Each of four legs holds a quadcopter's flat belly 64 mm above the ground, and 600 are needed a year. It hangs from a 2 mm plate with two M2.5 holes, 52 mm out from the craft's upright axis and 9 mm to each side of the leg's centreline, which passes 6.5 mm beside that axis; a battery lies under the plate at 45° to the leg, its side crossing that centreline 25 mm from the axis and reaching 40 mm out at 14.5 mm to one side. Two M2.5 cap screw heads, 4.5 mm across and 2.5 mm high, stand below the plate 69 mm out, 2.5 and 10.5 mm from the centreline on the side away from the axis. The foot should stand 90 to 115 mm from the axis, and must take 38 N upward when the craft lands on it alone, on hard ground.

The landing load acts about 48 mm outside the screws, so the leg works mainly in bending. It is deepest and widest near the root and tapers from 29 mm wide there to 9 mm at the foot. Two arcs carry it out to a foot centred 100 mm from the axis.

The highest bending stress comes about 25 mm above the ground: 38 × 10.5 / (16.8 × 5.9² / 6) = 4 MPa for a solid section.

It is printed in PLA, lying on one tapered flank, so that the layers run from root to foot and bending does not pull them apart.

The root starts 43.5 mm from the axis, clear of the battery's side. It ends at 63 mm, and the outer arc passes the two cap heads with 0.6 mm to spare. The screws come from below through 5.5 mm of plastic, and counterbores 5.2 mm across let their heads and the driver in.

The model, in FreeCAD:

```python
"""Leg. Reaches out along x from a point on the ground abreast of the craft's upright axis; drawn leaning, with one flank square to y."""

import math
import FreeCAD as App
import Part
from FreeCAD import Vector

ARM_Z = 77
M25_CLEAR = 2.7
BAY = 22
SHEET_T = 2  # the plate that the leg hangs from
BAY_FLOOR = ARM_Z - BAY / 2
BELLY_Z = BAY_FLOOR - SHEET_T
LEG_OUTER = [(63, BELLY_Z), (87.5, 35.5), (102, 0)]
LEG_INNER = [(43.5, 59.5), (76, 37.5), (98.5, 0)]
LEG_ROOT_W, LEG_FOOT_W, LEG_EDGE = 29, 9, 0.8
LEG_SCREW_R, LEG_SCREW_PITCH = 52, 18
LEG_GRIP, LEG_COUNTERBORE_D = 5.5, 5.2  # the screws come from below, through the root
LEG_LEAN = -math.degrees(math.atan((LEG_ROOT_W - LEG_FOOT_W) / 2 / BELLY_Z))  # lays one flank on the printer's bed
DOWN = Vector(0, 0, -1)

outer = [Vector(x, -LEG_ROOT_W, z) for x, z in LEG_OUTER]
inner = [Vector(x, -LEG_ROOT_W, z) for x, z in LEG_INNER]
heel = Vector(LEG_INNER[0][0], -LEG_ROOT_W, BELLY_Z)
side = Part.Wire([
    Part.Arc(outer[0], outer[1], outer[2]).toShape(),
    Part.LineSegment(outer[2], inner[2]).toShape(),
    Part.Arc(inner[2], inner[1], inner[0]).toShape(),
    Part.LineSegment(inner[0], heel).toShape(),
    Part.LineSegment(heel, outer[0]).toShape(),
])
leg = Part.Face(side).extrude(Vector(0, 2 * LEG_ROOT_W, 0))

front = Part.makePolygon([
    Vector(0, -LEG_FOOT_W / 2, 0),
    Vector(0, LEG_FOOT_W / 2, 0),
    Vector(0, LEG_ROOT_W / 2, BELLY_Z),
    Vector(0, -LEG_ROOT_W / 2, BELLY_Z),
    Vector(0, -LEG_FOOT_W / 2, 0),
])
leg = leg.common(Part.Face(front).extrude(Vector(2 * LEG_OUTER[-1][0], 0, 0)))
leg = leg.makeChamfer(LEG_EDGE, [edge for edge in leg.Edges if edge.Length > BELLY_Z])

for y in (-LEG_SCREW_PITCH / 2, LEG_SCREW_PITCH / 2):
    hole = Part.makeCylinder(M25_CLEAR / 2, BELLY_Z, Vector(LEG_SCREW_R, y, BELLY_Z / 2))
    counterbore = Part.makeCylinder(
        LEG_COUNTERBORE_D / 2, BELLY_Z / 2, Vector(LEG_SCREW_R, y, BELLY_Z - LEG_GRIP), DOWN
    )
    leg = leg.cut(hole).cut(counterbore)

result = leg.rotated(Vector(0, 0, 0), Vector(1, 0, 0), LEG_LEAN)
Part.show(result)
```
